- Covers a small electrical box on the back of a solar panel. The box is already filled with silicone, which does the sealing; the cover keeps knocks and sun off it.
- Datum: centre of the box's rim, z outward.
- Box: 110 mm long, opening 106.5 x 34.5 mm at the rim, narrowing by 1° a side. Silicone surface at z -2.5 mm.
- Four catches on the long sides, centred at x ±30 mm, 8 mm long, reaching out to y ±20 mm. Their flat undersides are at z -9.7 mm.
- The rack is at z +11.0 mm.
- Pressed on by hand or machine in one straight push; never opened again.
- Outdoors, -40 to +85 °C, flame-retardant.
- 1.5 million a year.

With sealing left to the silicone, this is a plate that must snap on once and stay. I mould it in flame-retardant PC, 1.6 mm thick. A spigot 2 mm deep centres it in the opening with 0.1 mm of play and stops 0.5 mm above the silicone.

Four hooks, 1.4 mm thick, reach past the catches. Their barbs hold by 0.8 mm, with 0.3 mm of play in height so that they always click home. Bending 0.8 mm over 10 mm strains the root by 1.5 x 1.4 x 0.8 / 10² = 1.7%, which PC bears for a single fitting. The barb tips are chamfered to ride over the catches.

A barb is an undercut, and slides for four of them would make the tool dear. I leave a window through the plate above each barb, so that a blade of the mould forms it from above. Hooks and windows lean 3°, where steel shuts on steel.

The model, in CadQuery:

```python
"""Lid."""

from math import radians, tan
import cadquery as cq

EDGE_R = 0.5
BOX_L, BOX_W, BOX_H, BOX_R, WALL, DRAFT = 110, 38, 16, 4, 2, 1  # the box under the lid
TERMINAL_T = 0.8
SEAT_Z = 4.5
PAD_Z = SEAT_Z + TERMINAL_T
WELD = (8, 2, 2)  # welded end of the box's cable; the catches' undersides lie at the height of its axis
CABLE_Z = PAD_Z + WELD[2] / 2
CATCH_SPAN = 60
CATCH_L = 8
CATCH_OUT = 1
LID_T, SPIGOT_T, SPIGOT_H, PLAY = 1.6, 1.2, 2, 0.1
HOOK_T, HOOK_H, BARB, WINDOW_W, HOOK_PLAY = 1.4, 2.5, 0.9, 1.2, 0.3
SHUT_OFF = 3  # hooks and their windows lean this much, as the mould's halves shut on each other there
HOOK_Y, HOOK_DROP = BOX_W / 2 + CATCH_OUT + PLAY, BOX_H - CABLE_Z + HOOK_PLAY
HOOK_LEAN = HOOK_DROP * tan(radians(SHUT_OFF))
SPIGOT_IN = WALL + PLAY - (BOX_H - SPIGOT_H - WALL) * tan(radians(DRAFT))


def rounded(length, width, radius):
    return cq.Sketch().rect(length, width).vertices().fillet(radius)


def box_plan(inset=0):
    return rounded(BOX_L - 2 * inset, BOX_W - 2 * inset, BOX_R - inset)


def hook_plan(z, start, end, length=CATCH_L):
    """A rectangle at each catch, facing down, measured outward from the hook's inner face at its barb."""
    return (
        cq.Workplane(cq.Plane(origin=(0, 0, z), xDir=(1, 0, 0), normal=(0, 0, -1)))
        .rarray(CATCH_SPAN, 2 * HOOK_Y + start + end, 2, 2)
        .rect(length, end - start)
    )


def hook_windows():
    """The room over each barb, open through the lid."""
    depth = HOOK_DROP + LID_T
    lean = depth * tan(radians(SHUT_OFF))
    return hook_plan(LID_T, -WINDOW_W - lean, lean, CATCH_L + 2 * lean).extrude(depth, taper=SHUT_OFF)


hooks = (
    hook_plan(0, -BARB - HOOK_LEAN, HOOK_T + HOOK_LEAN)
    .extrude(HOOK_DROP + HOOK_H, taper=SHUT_OFF)
    .faces("<Z")
    .edges()
    .filter(lambda e: abs(e.Center().y) < HOOK_Y)
    .chamfer(BARB)  # lead-in
)

plate = (
    cq.Workplane("XY")
    .placeSketch(rounded(BOX_L, 2 * (HOOK_Y + HOOK_T + HOOK_LEAN), BOX_R))
    .extrude(LID_T, taper=DRAFT)
    .faces(">Z")
    .edges()
    .fillet(EDGE_R)
)

# spigot
spigot_plane = cq.Workplane("XY", origin=(0, 0, -SPIGOT_H))
spigot = (
    spigot_plane.placeSketch(box_plan(SPIGOT_IN))
    .extrude(SPIGOT_H)
    .cut(spigot_plane.placeSketch(box_plan(SPIGOT_IN + SPIGOT_T)).extrude(SPIGOT_H))
)

result = plate.union(hooks).union(spigot).cut(hook_windows())
```
